Between a flexible cover film and a small switch, a bench heater's start button needs a piece that passes on the finger's press, up to 4 N over 0.25 mm of travel. Measured from the panel's face, the film's underside is 0.5 mm out over a circle of 14.5 mm, the panel is 2.5 mm thick with a 9.4 mm round hole, round which its face is dished 0.6 mm deep and 15.5 mm across so that the film can give, and the switch's round stem, 3.5 mm in diameter, ends 1.2 mm in, above a switch body whose top is 5 mm in. The film keeps it dry, and 3,000 pieces are needed a year.

A press fit on the stem holds the piece with no clip or glue, and polypropylene is soft enough to stretch over it. The socket is 3.4 mm wide for the 3.5 mm stem and 2.8 mm deep. Its end rests on the stem's tip, which sets the height.

The plunger is 8.5 mm across, 0.45 mm clear of the panel's hole all round, so it does not rub if the switch sits a little off. It is 4.2 mm tall. Its top stands 0.2 mm out of the face, 0.3 mm under the film, so the film never holds the switch half pressed. Its lower end stays 1 mm above the switch body, or 0.75 mm when pressed, and the switch's own stop ends the stroke.

The sides taper 1° towards the top for the mould. The 1.4 mm left above the socket carries the press straight into the stem.

The part in FreeCAD (millimetres):

```python
"""Start key."""

import math

import FreeCAD as App
import Part
from FreeCAD import Vector

START_D = 8.5
KEY_H = 4
PILLOW_H = 0.5  # embossed in the overlay at each key; it gives twice its height without stretching
KEY_GAP, SOCKET_D = 0.3, 3.4  # a key is pushed on its switch's stem, and stands clear of the pillow
SWITCH_H = 7.3
BOARD_DEPTH = 8.5

height = KEY_H + PILLOW_H - KEY_GAP
top_r = START_D / 2 - height * math.tan(math.radians(1))
key = Part.makeCone(START_D / 2, top_r, height, Vector(0, 0, -KEY_H))
socket = Part.makeCylinder(SOCKET_D / 2, KEY_H, Vector(0, 0, SWITCH_H - BOARD_DEPTH - KEY_H))

result = key.cut(socket)
Part.show(result)
```
